Below a palletizer's wrist, a hanging member carries the suction gripper down to the lowest cartons. It joins two flat, coaxial flanges 460 mm apart: the upper is 125 mm across, the lower only 80 mm, with a 1 mm chamfer round its upper edge. A hose bracket sits around it 111 mm above the lower flange. The gripper and a 20 kg carton accelerate sideways at 3 m/s², which bends the upper end with about 50 N m, and the wrist can twist it with 130 N m. It hangs above packed goods and is wiped down. Sixty are made a year.

Bending comes from every side as the wrist turns, and twist comes with it, so a round tube is the right section. It is sawn square from stock and welded at both ends. Stainless 304 needs no paint that could chip over the goods.

The lower flange limits the diameter. Inside the chamfer its face is 78 mm across, so a 70 mm tube leaves a 4 mm ledge for the weld.

With a 2.5 mm wall the section modulus is 8,600 mm³. Bending gives 50,000 / 8,600 = 6 MPa and the peak twist about 7.5 MPa. The wall could be thinner for strength alone, but 2.5 mm is easy to weld without burning through. The length is the full 460 mm between the flange faces. There are no holes, since the hose runs outside.

The part in CadQuery (millimetres):

```python
"""Drop tube."""

import cadquery as cq

DROP_D = 70
DROP_WALL = 2.5
DROP_FLANGE_Z = 2498
TOOL_H = 22
GRIP_Z = 1992
BODY_T = 16
GRIP_LID_T = 8
GRIP_TOP = GRIP_Z + BODY_T + GRIP_LID_T
DROP_L = DROP_FLANGE_Z - GRIP_TOP - TOOL_H

result = (
    cq.Workplane("XY")
    .circle(DROP_D / 2)
    .circle(DROP_D / 2 - DROP_WALL)
    .extrude(DROP_L)
)
```
